One phase contact of a twist-lock plug: 30 A continuous, −40 to 60 °C, dry rooms, 100,000 a year. Measure lengths from the plug's face, radii from its axis and widths from the contact's centre line.

In front, the socket needs a curved blade 1.78 mm thick, outside radius 13.2 mm, 19.5 mm long. It spans −3.8 to +2.2 mm up to the locking step at 9 mm, then −3.8 to +4.8 mm, with a 3.2 mm hole at −0.5 mm, 15.2 mm out.

It passes a slot 10.5 mm wide in a plate 3 mm thick, and must push 33 N of cord pull forward into the plate's back.

Behind, a clamp with a 5.0 mm wide opening presses strands on the inner face with 2.1 kN, 11 to 21 mm back. The flat tail there has its outer face 13.2 mm from the axis and its centre at +1.4 mm. It ends 23 mm back in a tapered seat 4.55 x 1.73 mm at its bottom.

The socket fixes the thickness, so one strip of C260 brass, 1.78 mm, serves from tip to tail. A progressive die forms the curve and the flat tail in the strip, then pierces the hole and trims the outline along the press stroke, and the part is tumbled. Blanked flat and formed afterwards, the edges would turn with the curve and not lie parallel as drawn.

The root is 10.4 mm wide and fills the slot with 0.05 mm to spare on each side. Behind it the curve flattens into a tail 4.6 mm wide, which enters the 5 mm clamp. Two grooves across the tail, 0.8 mm wide and 0.2 mm deep, grip the strands. They leave 4.6 × 1.58 = 7.3 mm², or 4.1 A/mm² at 30 A, the highest in the part.

For the cord pull I half-shear a lug from the strip, 5 mm wide, 1.4 mm long and 0.7 mm high. It bears behind the plate on about 2.5 mm², so 33 N gives 13 MPa. It needs no extra piece.

The last 1.3 mm is coined to a taper, 0.2 mm thinner on each face at the tip, to lead into the socket.

The part in FreeCAD (millimetres):

```python
"""Wide blade."""

import FreeCAD as App
import Part
from FreeCAD import Vector

PLAY = 0.2
BLADE_T, BLADE_R, BLADE_L, NEUTRAL_L = 1.78, 13.2, 19.5, 24.5
LOCK_Z, DETENT_D, DETENT_Z = 9, 3.2, 15.2
COIN, COIN_L, FORM_W = 0.2, 1.3, 17.4
WIDE = dict(root=5.2, neck=(-3.8, 2.2), head=(-3.8, 4.8), tip=BLADE_L, detent=(-0.5, DETENT_Z), aside=1.4)
FACE_T = 3
TAIL_W, TAIL_END, TERMINAL_Z, ROOT_Z, TAIL_Z, FLAT_Z = 4.6, -23, -16, -3.4, -7.2, -10.5
LUG_W, LUG_L, LUG_H = 5, 1.4, 0.7  # half-sheared from each blade, to take the pull behind the face
SERRATIONS, SERRATION_W = (-3, 3), 0.8  # grooves in the tails that grip the strands
EDGE_R = 0.3


def edges_along_x(shape):
    return [e for e in shape.Edges if abs(e.Vertexes[0].X - e.Vertexes[-1].X) > 1e-6]


def blade_section(depth):
    """All that lies under the blade's curve, at that depth from its inner face."""
    r = BLADE_R - BLADE_T + depth
    side = FORM_W / 2
    edge = (r * r - side * side) ** 0.5
    z = ROOT_Z - 1
    a, b = Vector(0, -side, z), Vector(edge, -side, z)
    c, d = Vector(edge, side, z), Vector(0, side, z)
    return Part.Wire([
        Part.LineSegment(a, b).toShape(),
        Part.Arc(b, Vector(r, 0, z), c).toShape(),
        Part.LineSegment(c, d).toShape(),
        Part.LineSegment(d, a).toShape(),
    ])


def blade_form(depth):
    """All that lies under a blade: curved in front, flattened toward the tail."""
    r = BLADE_R - BLADE_T + depth
    side = FORM_W / 2
    section = blade_section(depth)
    front = Part.Face(section).extrude(Vector(0, 0, NEUTRAL_L - ROOT_Z + 1))
    flat = Part.makePolygon([
        Vector(x, y, FLAT_Z) for x, y in [(0, -side), (r, -side), (r, side), (0, side), (0, -side)]
    ])
    middle = Part.makeLoft([section, flat], True, False)
    tail = Part.makeBox(r, FORM_W, FLAT_Z - TAIL_END + 4, Vector(0, -side, TAIL_END - 4))
    return middle.fuse(tail).fuse(front).removeSplitter()


def blade_outline(root, neck, head, tip, detent, aside):
    """A blade seen from outside: y across it, z along the plug."""
    left, right = aside - TAIL_W / 2, aside + TAIL_W / 2
    points = [
        (left, TAIL_END), (right, TAIL_END), (right, TAIL_Z), (root, ROOT_Z), (root, 0),
        (neck[1], 0), (neck[1], LOCK_Z), (head[1], LOCK_Z), (head[1], tip), (head[0], tip), (neck[0], 0),
        (-root, 0), (-root, ROOT_Z), (left, TAIL_Z),
    ]
    wire = Part.makePolygon([Vector(BLADE_R / 2, y, z) for y, z in points + points[:1]])
    outline = Part.Face(wire).extrude(Vector(BLADE_R, 0, 0))  # edges lie along the press stroke
    outline = outline.makeFillet(0.6, [e for e in edges_along_x(outline) if e.Vertexes[0].Z < tip - 1e-4])
    outline = outline.makeFillet(1.3, [e for e in edges_along_x(outline) if e.Vertexes[0].Z > tip - 1e-4])
    hole = Part.makeCylinder(DETENT_D / 2, BLADE_R, Vector(BLADE_R / 2, *detent), Vector(1, 0, 0))
    return outline.cut(hole)


def coining(tip, aside, **_):
    """What the die presses out of a blade: a lead-in on both faces of its end, and the tail's serrations."""
    width = TAIL_W + PLAY
    coins = [
        Part.makeBox(
            2 * COIN, width, SERRATION_W,
            Vector(BLADE_R - BLADE_T - COIN, aside - width / 2, TERMINAL_Z + z - SERRATION_W / 2),
        )
        for z in SERRATIONS
    ]
    for r, coin in ((BLADE_R, COIN), (BLADE_R - BLADE_T, -COIN)):
        points = [(r + coin, tip - 2 * COIN_L), (r + coin, tip + COIN_L), (r - 2 * coin, tip + COIN_L)]
        wire = Part.makePolygon([Vector(0, y, z) for y, z in points + points[:1]])
        coins.append(Part.Face(wire).revolve(Vector(0, 0, 0), Vector(0, 0, 1), 360))
    return coins


def lug(depth):
    """The lug on a blade's inner face, or the pit behind it."""
    block = Part.makeBox(
        LUG_H + PLAY, LUG_W, LUG_L,
        Vector(BLADE_R - BLADE_T + depth - LUG_H, -LUG_W / 2, -FACE_T - LUG_L),
    )
    return block.makeFillet(EDGE_R, edges_along_x(block))


sizes = WIDE

blade = blade_form(BLADE_T).cut(blade_form(0)).common(blade_outline(**sizes))
for coin in coining(**sizes):
    blade = blade.cut(coin)
result = blade.fuse(lug(0)).cut(lug(BLADE_T)).removeSplitter()
Part.show(result)
```
